This is the upper half of a bedside pump unit's case, over a lithium battery. From the case's centre at the seam, the lower half is a rounded oblong of 169 x 133 mm, a superellipse of power 3.2; its lip is 2 mm high, 1.15 mm in from the outside. Its posts end 19 mm up at (±30, ±51), and 2.9 mm tapping screws reach 7.5 mm beyond. A control board, top face 22.8 mm up, has holes at (±12.5, -33) and (±43.5, 0), with such screws reaching 6.4 mm beyond. Its 8 mm high keys stand at (0, -40), (±25, -40), (±36, 10) and (±51, 10), under a 144 x 108 x 0.125 mm film with corners of 38 mm radius. Digits show at (0, 15), 51 x 19.6 mm, and (±36, 24), 10.8 x 13.8 mm. A snap-in switch at (-5, 43) needs a 19.4 x 13 mm cut-out. Centred on the seam are a 40 x 14 mm air socket in front and a 10 mm charging hole in the right end, at y -20. Behind the front wall the socket has a rim, 2.5 mm wider all round, from y -63.3 to -61.5. Yearly: 20,000.

The keys set the height. Their tops are 30.8 mm above the seam, so the face lies at 31 mm, and a recess as deep as the film leaves the film's underside less than 0.1 mm above them. Under it the face has holes of 16 and 13 mm, over which the film can give. Only the two at (±36, 10) are smaller, 11 mm, which leaves 1.6 mm of the face between them and the digits' windows. Holes of 13 mm would leave 0.6 mm there, too thin a strip to mould soundly in ABS or to bear a pressing thumb.

The shell is injection moulded in flame-retardant ABS, because of the battery, with walls of 2.2 mm. Its sides draw in by 1.3 mm halfway up and 4.5 mm at the face, so it leaves the mould without slides. The air socket and the charging hole are cut half into this shell, since they sit on the seam.

Bosses with 2.3 mm pilot holes hang from the roof to meet the posts and the board. The board's bosses are only 6 mm long for 6.4 mm of screw, so their holes run 1 mm into the roof. A rebate 2.1 mm high takes the lip. Two ribs keep the socket's rim against the front wall.

The model, in CadQuery:

```python
"""Top shell, face up. x and y run from the case's centre; z = 0 is the table under its feet, 35 below the seam."""

import math
import cadquery as cq

DRAFT = 0.6                     # of bosses and ribs, in degrees
UNIT_L = 169
UNIT_W = 133
UNIT_H = 66
UNIT_FULL = 3.2
SEAM_Z, SHELL_WALL, SHELL_EDGE, LIP_H = 35, 2.2, 4, 2
BARREL = (0, 1.3, 4.5)          # how far a shell draws in at the seam, halfway and at its face
ROOF_Z = UNIT_H - SHELL_WALL
RIB = 1.5
BOSS_D = 6.2
PILOT_D = 2.3
POST_X = 30
POST_Y = 51
POST_TOP = 54
FILM_L, FILM_W, FILM_R, FILM_T = 144, 108, 38, 0.125
BEZEL_L = 40
BEZEL_H = 14
BEZEL_R = 4
BEZEL_BACK = -63.3
STOP_AT = (-5, 43)
STOP_CUT_L = 19.4
STOP_CUT_W = 13
BOARD_T = 1.6
POWER_AT = (42, -25, 26.9)
JACK_Y = 5
JACK_HOLE_D = 10
CONTROL_AT = (0, -5, 56.2)
CONTROL_HOLES = ((-12.5, -28), (12.5, -28), (-43.5, 5), (43.5, 5))
KEYS = ((-25, -35, 16), (0, -35, 16), (25, -35, 16), (-51, 15, 13), (-36, 15, 11), (36, 15, 11), (51, 15, 13))     # the holes of 11 leave 1.6 of the face below the levels' windows
WINDOWS = ((0, 20, 51, 19.6), (-36, 29, 10.8, 13.8), (36, 29, 10.8, 13.8))            # timer and the two levels


def unit_outline(less, z):
    a, b, power = UNIT_L / 2 - less, UNIT_W / 2 - less, UNIT_FULL
    turns = [math.radians(10 * k) for k in range(36)]
    radii = [(abs(math.cos(t)) ** power + abs(math.sin(t)) ** power) ** (-1 / power) for t in turns]
    points = [cq.Vector(a * r * math.cos(t), b * r * math.sin(t), z) for t, r in zip(turns, radii)]
    return cq.Wire.assembleEdges([cq.Edge.makeSpline(points, periodic=True, parameters=list(range(37)))])


def barrel(face_z, wall=0):
    """A shell's outside from the seam to its face, or the room in it."""
    high = face_z - SEAM_Z - wall
    body = cq.Solid.makeLoft([unit_outline(less + wall, SEAM_Z + high * k / 2) for k, less in enumerate(BARREL)])
    return cq.Workplane(obj=body).edges(">Z").fillet(SHELL_EDGE - wall)


def band(less, z0, z1):
    return cq.Workplane(obj=cq.Solid.extrudeLinear(unit_outline(less, z0), [], cq.Vector(0, 0, z1 - z0)))


def cone(d, z0, z1):
    """From z0, where it is d across, narrowing by the draft toward z1."""
    high = abs(z1 - z0)
    return cq.Solid.makeCone(d / 2, d / 2 - high * math.tan(math.radians(DRAFT)), high, cq.Vector(0, 0, z0), cq.Vector(0, 0, z1 - z0))


def boss(root, top):
    """For a thread-forming screw; cored down to the wall that it stands on."""
    spread = 2 * abs(top - root) * math.tan(math.radians(DRAFT))
    return cq.Workplane(obj=cone(BOSS_D + spread, root + 0.5, top)).cut(cq.Workplane(obj=cone(PILOT_D + spread / 2, top, root)))


def rib(length, width, root, top):
    return cq.Workplane("XY", origin=(0, 0, root + 0.5)).rect(length, width).extrude(top - root - 0.5, taper=DRAFT)


def corners(x, y):
    return [(i * x, j * y) for j in (-1, 1) for i in (-1, 1)]


def on_board(at, spots):
    return [(at[0] + x, at[1] + y) for x, y, *_ in spots]


def openings():
    """For the air socket's bezel and the charging plug, half in each shell."""
    half = [(BEZEL_L / 2 + 0.3, 0), (BEZEL_L / 2 + 0.1, BEZEL_H / 2 + 0.1), (-BEZEL_L / 2 - 0.1, BEZEL_H / 2 + 0.1)]
    bezel = (
        cq.Workplane("XZ", origin=(0, BEZEL_BACK, SEAM_Z))
        .polyline([*half, *[(-x, -z) for x, z in half]])
        .close()
        .extrude(6)
        .edges("|Y")
        .edges(">Z or <Z")
        .fillet(BEZEL_R)
    )
    jack = (
        cq.Workplane("YZ", origin=(UNIT_L / 2 - 2, POWER_AT[1] + JACK_Y, SEAM_Z))
        .circle(JACK_HOLE_D / 2)
        .extrude(4, both=True)
    )
    return [bezel, jack]


def bezel_keepers(face_z, top):
    """Ribs behind the bezel's rim."""
    within = barrel(face_z, SHELL_WALL / 2)
    return [rib(RIB + 0.5, 4.6, face_z, top).translate((side * (BEZEL_L / 2 - 3), BEZEL_BACK + 4.1, 0)).intersect(within) for side in (-1, 1)]


outside, room, rebate = barrel(UNIT_H), barrel(UNIT_H, SHELL_WALL), band(SHELL_WALL / 2 - 0.05, SEAM_Z, SEAM_Z + LIP_H + 0.1)
bosses = [*[boss(ROOF_Z, POST_TOP).translate((x, y, 0)) for x, y in corners(POST_X, POST_Y)],
          *[boss(ROOF_Z, CONTROL_AT[2] + BOARD_T).translate((x, y, 0)) for x, y in on_board(CONTROL_AT, CONTROL_HOLES)]]

p = outside.cut(room).cut(rebate)
for part in [*bosses, *bezel_keepers(UNIT_H, SEAM_Z + 3)]:
    p = p.union(part)
for opening in openings():
    p = p.cut(opening)
for x, y in on_board(CONTROL_AT, CONTROL_HOLES):      # room over the board screws' tips
    p = p.cut(cq.Workplane(obj=cq.Solid.makeCone(PILOT_D / 2 - 0.05, PILOT_D / 2 - 0.15, 1, cq.Vector(x, y, ROOF_Z))))

film = (
    cq.Workplane("XY", origin=(0, 0, UNIT_H))
    .rect(FILM_L + 0.4, FILM_W + 0.4)
    .extrude(-FILM_T)
    .edges("|Z")
    .fillet(FILM_R + 0.2)
)
p = p.cut(film)

for (x, y), (*_, d) in zip(on_board(CONTROL_AT, KEYS), KEYS):
    p = p.cut(cq.Workplane("XY", origin=(x, y, ROOF_Z)).circle(d / 2).extrude(SHELL_WALL))
p = p.cut(cq.Workplane("XY", origin=(*STOP_AT, ROOF_Z)).rect(STOP_CUT_L, STOP_CUT_W).extrude(SHELL_WALL))
for (x, y), (*_, width, height) in zip(on_board(CONTROL_AT, WINDOWS), WINDOWS):
    p = p.cut(cq.Workplane("XY", origin=(x, y, ROOF_Z)).rect(width, height).extrude(SHELL_WALL).edges("|Z").fillet(0.5))

result = p
```
